We need the lower deck of a six-rotor drone. It ties six arms together, carries the flight electronics, and feeds 15 A from the battery to a speed controller at each arm.

Measure from the deck's centre, with x along an arm; arms repeat every 60 degrees. Each arm stands on two posts between x = 99.7 and 107 mm and takes two M2.5 screws at x = 103, y = ±11.3. A hard landing pulls each arm outward with 106 N.

The nose lies at -30 degrees, midway between two arms, and the battery lead is soldered in that sector. Opposite it, 71.5 mm behind the centre, a power plug, 12.3 mm wide at its groove, is held by a cable tie of 2.5 x 1 mm. A 750 g payload hangs below on M3 bolts or straps, in whatever position the owner likes. Yearly need: 10,000.

The deck has to carry current as well as load, so I make it a circuit board: FR4, 1.6 mm thick, drilled and routed to outline. At an arm's screws 106 N bears on 2 × 2.5 × 1.6 mm, which is 13 MPa.

The outline is a star. Its tips reach 109 mm, just past the posts, and are 31.6 mm wide. Between the arms it draws in to 77 mm, with 18 mm radii in the corners. Screw holes are 2.7 mm.

For a payload of unknown shape I cut arc slots: 4 mm wide at radius 38 for M3 bolts, and 7 mm wide at radius 55 for straps. They repeat in five sectors. The nose sector stays whole, because the battery's solder pads need the area. Two slots of 4.5 x 1.5 mm at the rear take the plug's tie and leave 3.2 mm to the rim.

CAD program (build123d, mm):

```python
"""Lower plate."""

import math
from build123d import *

ROTORS = 6
PLATE_T = 1.6
TIP_X, TIP_HALF, TIP_FLARE = 109, 15.8, 8.5
HOLLOW_X, HOLLOW_R = 77, 18
PLATE_HOLE = 2.7
OUTER_SCREW = (103, 11.3)
ARC_SLOTS = [(38, 4, 34), (55, 7, 38)]  # radius, width, angle between the ends' centres
PLUG_TIE_X, TIE_SLOT = -71.5, (4.5, 1.5)  # two slots in the rear rim take the T-plug's tie
T_PLUG = (21, 13.5, 7.5)
T_GROOVE = 0.6  # round the plug's grip, for its tie
PLUG_WAIST = T_PLUG[1] / 2 - T_GROOVE


def tan(degrees):
    return math.tan(math.radians(degrees))


def pair(x, y):
    return [(x, y), (x, -y)]


def star():
    """The plate's outline, with a tip on +x."""
    root_x = (HOLLOW_X - (TIP_HALF + TIP_X * tan(TIP_FLARE)) / 2) / (math.cos(math.radians(30)) - tan(TIP_FLARE) / 2)
    root_y = TIP_HALF + (TIP_X - root_x) * tan(TIP_FLARE)
    tip = [(root_x, -root_y), (TIP_X, -TIP_HALF), (TIP_X, TIP_HALF), (root_x, root_y)]
    with BuildSketch() as outline:
        Polygon(*[Vector(corner).rotate(Axis.Z, 60 * k) for k in range(ROTORS) for corner in tip], align=None)
        fillet([v for v in outline.vertices() if math.hypot(v.X, v.Y) < TIP_X], HOLLOW_R)
    return outline.sketch


def lower_plate_outline():
    """Arc slots in five sectors, through which a payload is strapped or bolted; the one at the nose, -30 degrees, carries the battery pads."""
    with BuildSketch() as plate:
        add(star())
        for radius, width, angle in ARC_SLOTS:
            for k in range(ROTORS - 1):
                SlotArc(Edge.make_circle(radius, start_angle=-angle / 2, end_angle=angle / 2), width, rotation=30 + 60 * k, mode=Mode.SUBTRACT)
        with PolarLocations(0, 1, -30), Locations(*pair(PLUG_TIE_X, PLUG_WAIST + TIE_SLOT[1] / 2)):
            SlotOverall(*TIE_SLOT, mode=Mode.SUBTRACT)
    return plate.sketch


with BuildPart() as plate:
    extrude(lower_plate_outline(), amount=PLATE_T)
    with PolarLocations(0, ROTORS), Locations(*pair(*OUTER_SCREW)):
        Hole(PLATE_HOLE / 2)

result = plate.part
```
